Through this pin a balancing cylinder pulls on a robot's link with up to 49 kN, while the link swings. The link has a blind bore of 35 H7, 114 mm deep from a round seat of 62 mm diameter. A gap for the cylinder's eye crosses the bore between 33 and 85 mm below that seat. In the middle of the gap sits a sealed roller bearing, 28 mm wide, whose 35 mm inner ring must be free to shift along the pin. The seat has two M6 threads, 13 mm deep and 48 mm apart. The pin goes in from the seat's side only and must come out again for service. 200 are needed every year.

The pin is a beam held on both sides of the gap. With supports about 83 mm apart and 49 kN spread over the bearing's 28 mm, it bends with some 850 N m; at 35 mm diameter that is about 200 MPa. Tempered 42CrMo4 takes it.

The journal measures 34.98 mm, a sliding fit in the bore and in the bearing's ring. It is induction-hardened and ground, because the ring creeps and shifts on it. At 113 mm it ends 1 mm short of the bore's floor, so that the head seats first.

The head, 60 mm across and 6 thick, fits the round seat. Two 6.6 mm holes, 48 mm apart, take the screws that stop the pin from turning and from walking out. Everything is turned from bar on a centre; the holes are drilled in a jig.

For service the pin is drawn out by an M12 thread in the head's centre, 24 mm deep: the bore is blind, and the two plain holes alone would give a puller nothing to hold. The thread's core hole ends 21.5 mm below the seat, 11.5 mm short of the gap, so it doesn't weaken the pin where it bends most.

CAD program (CadQuery, mm):

```python
"""Crank pin."""

import cadquery as cq

LEAD = 1
PITCH = {3: 0.5, 4: 0.7, 5: 0.8, 6: 1, 8: 1.25, 10: 1.5, 12: 1.75, 16: 2, 18: 1.5, 20: 1.5}  # M18 and M20 are fine
CLEAR = {3: 3.4, 4: 4.5, 5: 5.5, 6: 6.6, 8: 9, 10: 11, 12: 13.5, 16: 17.5, 20: 22}

CRANK_PIN = 35
CRANK_DEEP = 114
CRANK_HEAD = (60, 6)

head = (
    cq.Workplane("XY")
    .circle(CRANK_HEAD[0] / 2)
    .extrude(CRANK_HEAD[1])
    .faces("|Z")
    .edges()
    .chamfer(LEAD)
)

piece = (
    cq.Workplane("XY")
    .circle((CRANK_PIN - 0.02) / 2)
    .extrude(1 - CRANK_DEEP)
    .faces("<Z")
    .edges()
    .chamfer(LEAD)
    .union(head)
)

# screws
piece = (
    piece.faces(">Z")
    .workplane(origin=(0, 0, 0))
    .pushPoints([(0, 24), (0, -24)])
    .hole(CLEAR[6], CRANK_HEAD[1])
)

# puller thread: draws the pin out of its blind bore
piece = piece.faces(">Z").workplane(origin=(0, 0, 0)).hole(12, 24)
# the drill goes deeper
piece = piece.faces(">Z").workplane(origin=(0, 0, 0)).hole(12 - PITCH[12], 24 + 2 * PITCH[12])

result = piece
```
